A white light at the starboard wingtip tells people on the ground which way our aircraft is flying. It needs a cover that lets the light out and finishes the front of the tip.

Take y outboard from the aircraft's centreline and x aft from its nose. The foam wing ends in a flat face at y = 350. There the leading edge is at x = 163 and the section is about 11 mm thick. Behind x = 198 the foam carries on as a rounded tip that fades out at y = 365, and your part should run flush into it. The light is a board 18 x 6 x 1 mm on the flat face, centred at x = 184 and 1.8 mm above the chord plane, with its lamps facing outboard.

Air load is slight. Expect rain, sun, -60 C and the odd bump against a door frame. 300 a year.

The cover has to be clear and follow a double-curved wingtip, and 300 a year won't pay for an injection tool. So I print it in clear resin, glue face towards the build plate, on supports that hold it about 3 mm off. Straight on the plate the hollow would be a closed cup, which traps resin and pulls at the thin walls as each layer peels.

The outside continues the wing's section and shrinks to about 40 percent of its thickness at y = 365, in line with the foam behind. The inside is a thinner copy of the same form. It leaves walls above and below of about 1.5 mm, thinning to about 1 mm outboard, 3 mm at the outer end where bumps land, and 1.2 mm against the foam. Just behind the leading edge the upper wall is thinner, about 0.7 mm at the wing and 0.6 mm outboard, and a hard knock there could crack it. A door frame can hit just there, so this must change: move the hollow 1.5 mm further aft (the first figure in LENS_HOLLOW from 1.5 to 3). That makes the strip about 1.3 mm thick at the wing and 1 mm outboard, and the board still fits. The open side faces the wing, so liquid resin can be washed out and the lamps shine straight into the hollow.

A recess of 18.6 x 6.6 mm, 4 mm deep, clears the board by 0.3 mm all round. At its front upper corner the wall gets well under 1 mm thick. That corner and the thin strip behind the leading edge are the spots to watch when the part is cleaned and cured.

The model, in CadQuery:

```python
"""Lens right."""

import math
import cadquery as cq

SKIN = 1.2  # wall of the sintered and printed shells
SEMISPAN = 365
WING_LE = 132
WING_TE = 322
LE_SWEEP = 5
TE_SWEEP = 8.25
WING_THICKNESS, WING_CAMBER = 0.095, 0.025
TE_THICKNESS = 3
TIP_ROWS = [(350, 0, 1), (355, 10, 0.93), (359, 28, 0.8), (362.5, 50, 0.6), (SEMISPAN, 72, 0.38)]  # station, chord cut away, share of the thickness
TIP_START, LENS_END, LIGHT_AT = TIP_ROWS[0][0], 198, (184, 1.8)
LENS_HOLLOW = (1.5, -0.5, 0.6), 0.7  # shift and share of the thickness of the inner form
LIGHT_BOARD = (18, 6, 1)


def cos(degrees):
    return math.cos(math.radians(degrees))


def tan(degrees):
    return math.tan(math.radians(degrees))


def skin_height(s, chord, thickness, camber, side):
    """Height of the upper (1) or lower (-1) skin of a four-digit aerofoil at the share s of its chord."""
    half = 5 * thickness * chord * (0.2969 * s**0.5 - 0.126 * s - 0.3516 * s**2 + 0.2843 * s**3 - 0.1036 * s**4) + s * TE_THICKNESS / 2
    return camber * chord * (1 - ((s - 0.4) / (0.4 if s < 0.4 else 0.6)) ** 2) + side * half


def aerofoil(y, nose, tail, thickness, camber):
    shares = [(1 - cos(13 * k)) / (1 - cos(13 * 12)) for k in range(-12, 13)]
    points = [
        cq.Vector(nose + s * (tail - nose), y, skin_height(s, tail - nose, thickness, camber, 1 if k > 12 else -1))
        for k, s in enumerate(shares)
    ]
    skin = cq.Edge.makeSpline(points, parameters=list(range(25)))
    return cq.Wire.assembleEdges([skin, cq.Edge.makeLine(points[-1], points[0])])


def wing_edges(y):
    return WING_LE + y * tan(LE_SWEEP), WING_TE - y * tan(TE_SWEEP)


def wing_section(y, trim=0, thin=1):
    nose, tail = wing_edges(y)
    share = thin * (tail - nose) / (tail - trim - nose)
    return aerofoil(y, nose, tail - trim, WING_THICKNESS * share, WING_CAMBER * share)


def tip_form(rows, share=1):
    return cq.Workplane(obj=cq.Solid.makeLoft([wing_section(y, trim, thin * share) for y, trim, thin in rows]))


def front(end):
    """The space ahead of the station x = end."""
    return cq.Workplane("XY").box(end, 400, 40, centered=(False, False, True))


def make_lens_right():
    hollow = (
        tip_form(TIP_ROWS[:-1], LENS_HOLLOW[1])
        .translate(LENS_HOLLOW[0])
        .intersect(front(LENS_END - SKIN))
    )
    light = (
        cq.Workplane("XZ", origin=(LIGHT_AT[0], TIP_START, LIGHT_AT[1]))
        .rect(LIGHT_BOARD[0] + 0.6, LIGHT_BOARD[1] + 0.6)
        .extrude(-4)
        .edges("|Y")
        .fillet(1)
    )
    return tip_form(TIP_ROWS).intersect(front(LENS_END)).cut(hollow).cut(light)


result = make_lens_right()
```
